Under each gearbox of a motion platform there is a gap that must be filled on both sides, so that the cranks on its shaft hang clear of the floor.

1. The gap is 30 mm high, between the gearbox's machined foot and a folded steel flange.
2. Two M8 bolts pass through it on each side, 122 mm apart, and clamp gearbox, filler and flange together.
3. Across the bolts' line there is room for 13 mm on one side, where the flange's bend begins, and 15 mm on the other.
4. Along the line, the gearbox's foot reaches 16 mm beyond one bolt and 25 mm beyond the other.
5. The shaft's peak torque of 447 N m tries to tip the gearbox along the bolts' line. Two fillers share it.
6. Indoor use; 360 pieces a year.

This is a spacer in compression, so plain flat bar does the job. A section of 30 × 25 mm in bright-drawn S235 gives the height with the bar's own faces, to about 0.1 mm, and only the ends are sawn. Hot-rolled bar can be more than 0.5 mm off, and two unequal fillers would tilt the gearbox.

The 25 mm width puts 12.5 mm on each side of the bolts, which stays 0.5 mm short of the flange's bend. A wider bar would ride up on the radius and tilt the gearbox.

At 152 mm long, it reaches 15 mm past each bolt, within the foot's 16 mm. Tipping adds 447 / 0.122 / 2 = 1.8 kN at each bolt. Spread over some 1,800 mm² of seat for each bolt, that is 1 MPa.

Two 9 mm holes, 122 mm apart, are drilled through the 30 mm height. They are symmetrical, so the piece fits either side and either way round.

The part in build123d (millimetres):

```python
"""Riser."""

from build123d import *

CLEAR = {3: 3.4, 4: 4.5, 5: 5.5, 6: 6.6, 8: 9, 10: 11}
RISER = (152, 25, 30)
FOOT_BOLTS_X = (-96, 26)
ON_Z = (Align.CENTER, Align.CENTER, Align.MIN)
RISER_PITCH = FOOT_BOLTS_X[1] - FOOT_BOLTS_X[0]

with BuildPart() as part:
    Box(*RISER, align=ON_Z)
    with Locations((-RISER_PITCH / 2, 0, RISER[2]), (RISER_PITCH / 2, 0, RISER[2])):
        Hole(CLEAR[8] / 2)

result = part.part
```
